- Turns the drive of a prosthetic finger through 90°, from the motor's gearbox to a worm shaft, at 1:1.
- Datum: the point where the two shaft axes cross.
- Both shafts are 2 mm across, with a flat 0.75 mm from the centre, and end 2.4 mm from the datum. The worm shaft has a shoulder at 6.5 mm.
- A case wall stands 6.8 mm from the datum on the worm shaft. Round either shaft there is room for 8 mm of diameter. The motor goes in with its gear already on, through its own M8 × 0.5 thread in the case, which lets 7.4 mm pass.
- Torque: 0.166 N m at the motor's current limit, in both directions. Speed: up to 470 rpm at 7.4 V.
- Greased, inside a closed cap; no service in use.
- Ten go into each hand, 3000 a year.

At 1:1 on equal shafts both gears of a pair can be the same piece, which brings the number to 3000 a year. That pays for a mould, and cutting bevel teeth this small one by one would not. The gear is injection-moulded from steel powder, sintered and hardened.

It has 16 teeth of module 0.4 on a 45° cone. At a mean radius of about 3 mm the teeth pass 0.166 N m / 3 mm = 55 N.

The outside is cut off at 6.9 mm, inside the 8 mm of room and the 7.4 mm of the motor's thread. Behind the teeth a solid collar, 1 mm thick, closes their ends and takes the gate, so no gate mark falls on a flank. A 5 mm hub runs back to 6.5 mm, where it meets the worm shaft's shoulder and so sets that gear's place. The motor's shaft has no shoulder: there the gear is bonded with its nose flush with the shaft's end, 2.4 mm from the datum, which sets the mesh.

The bore is D-shaped and 0.04 mm larger than the shaft. That leaves a gap for retaining compound, while the flat takes the torque.

The part in build123d (millimetres):

```python
"""Mitre gear."""

import math
from build123d import *

CUT, KEEP = Mode.SUBTRACT, Mode.INTERSECT
BOND = 0.04  # gap of slip fits that take retaining compound


def polar(r, angle, about=(0, 0)):
    return about[0] + r * math.cos(math.radians(angle)), about[1] + r * math.sin(math.radians(angle))


STUB_D = 2
STUB_FLAT = 0.75
MITRE_MODULE, MITRE_TEETH, MITRE_D, MITRE_HUB_D, MITRE_BACKLASH = 0.4, 16, 6.9, 5, 0.04
MITRE_NOSE, MITRE_ROOT, MITRE_HEEL, MITRE_BACK = 2.4, 3.9, 4.9, 6.5  # from the apex


def outline(corners):
    """A sketch through corners (u, v), each rounded if it has a radius."""
    points, edges, joints = [Vector(*c[:2]) for c in corners], [], []
    for k, corner in enumerate(corners):
        p = points[k]
        if len(corner) < 3 or not corner[2]:
            joints.append((p, p))
            continue
        a, b = (points[k - 1] - p).normalized(), (points[(k + 1) % len(points)] - p).normalized()
        half = math.acos(a.dot(b)) / 2
        leg = corner[2] / math.tan(half)
        joints.append((p + a * leg, p + b * leg))
        edges.append(Edge.make_three_point_arc(p + a * leg, p + (a + b).normalized() * corner[2] * (1 / math.sin(half) - 1), p + b * leg))
    edges += [Edge.make_line(joints[k - 1][1], joints[k][0]) for k in range(len(joints)) if (joints[k - 1][1] - joints[k][0]).length > 1e-6]
    face = Face(Wire(edges))
    return face if face.normal_at().Z > 0 else -face


def along_z(sketch, z0, z1, mode=Mode.ADD, at=Location()):
    """Extrudes a sketch drawn in x and y of the frame `at`."""
    extrude(at * Pos(0, 0, z0) * sketch, z1 - z0, Plane(at).z_dir, mode=mode)


def turn(profile, mode=Mode.ADD, at=Location()):
    """Revolves corners (radius, z) about z of the frame `at`."""
    revolve(at * (Plane.XZ * outline(profile)), Axis(at.position, Plane(at).z_dir), mode=mode)


def ring(inner, outer, z0, z1, edge=0.0):
    """The profile of a sleeve, or of a pin if inner is 0, with chamfered ends."""
    r = outer / 2
    return [(inner / 2, z0), *([(r - edge, z0), (r, z0 + edge), (r, z1 - edge), (r - edge, z1)] if edge else [(r, z0), (r, z1)]), (inner / 2, z1)]


def flatted(d, flat):
    """A round section with a flat at x = flat."""
    y = math.sqrt(d * d / 4 - flat * flat)
    return Face(Wire([Edge.make_three_point_arc((flat, y), (-d / 2, 0), (flat, -y)), Edge.make_line((flat, -y), (flat, y))]))


def flank(module, teeth, backlash, pressure=20):
    """Radius and half angle of an involute tooth at its root, base, middle and tip."""
    r = module * teeth / 2
    base, root, tip = r * math.cos(math.radians(pressure)), r - 1.25 * module, r + module
    involute = lambda radius: math.tan(a := math.acos(min(base / radius, 1))) - a
    low = max(base, root)
    return [(radius, math.degrees(math.pi / 2 / teeth - backlash / 2 / r + involute(r) - involute(radius))) for radius in (root, low, (low + tip) / 2, tip)]


def toothed(side, teeth):
    """The section of a gear with a tooth on +x."""
    edges = []
    for k in range(teeth):
        left, right = ([polar(r, 360 * k / teeth + s * a) for r, a in side] for s in (1, -1))
        for points in (left, right):
            edges += [Edge.make_line(*points[:2])] if side[1][0] > side[0][0] else []
            edges.append(Edge.make_three_point_arc(*points[1:]))
        edges += [Edge.make_line(right[3], left[3]), Edge.make_line(left[0], polar(side[0][0], 360 * (k + 1) / teeth - side[0][1]))]
    return Face(Wire(edges))


def mitre_cone():
    """The teeth of the mitre gear, which run toward the apex at the origin."""
    reach = MITRE_MODULE * MITRE_TEETH / math.sqrt(2)
    side = [(math.tan(math.pi / 4 + math.atan(r / reach - 1)), a * math.sqrt(2)) for r, a in flank(MITRE_MODULE, MITRE_TEETH * math.sqrt(2), MITRE_BACKLASH)]
    return Solid.make_loft([(Pos(0, 0, -h) * toothed([(r * h, a) for r, a in side], MITRE_TEETH)).outer_wire() for h in (MITRE_NOSE, MITRE_BACK + 1)], ruled=True)


def mitre_bore():
    return flatted(STUB_D + BOND, STUB_FLAT + BOND / 2)


r = MITRE_D / 2
with BuildPart() as gear:
    turn([(0, -MITRE_BACK), (MITRE_HUB_D / 2, -MITRE_BACK), (MITRE_HUB_D / 2, -MITRE_HEEL), (r, -MITRE_HEEL), (r, 0), (0, 0)], at=Rot(0, 0, 5))
    add(mitre_cone(), mode=KEEP)
    turn(ring(0, MITRE_D, -MITRE_HEEL, -MITRE_ROOT), at=Rot(0, 0, 5))
    along_z(mitre_bore(), -MITRE_BACK, 0, CUT)
    turn([(0, -MITRE_BACK), (STUB_D / 2 + 0.1, -MITRE_BACK), (0, STUB_D / 2 + 0.1 - MITRE_BACK)], CUT)

result = gear.part
```
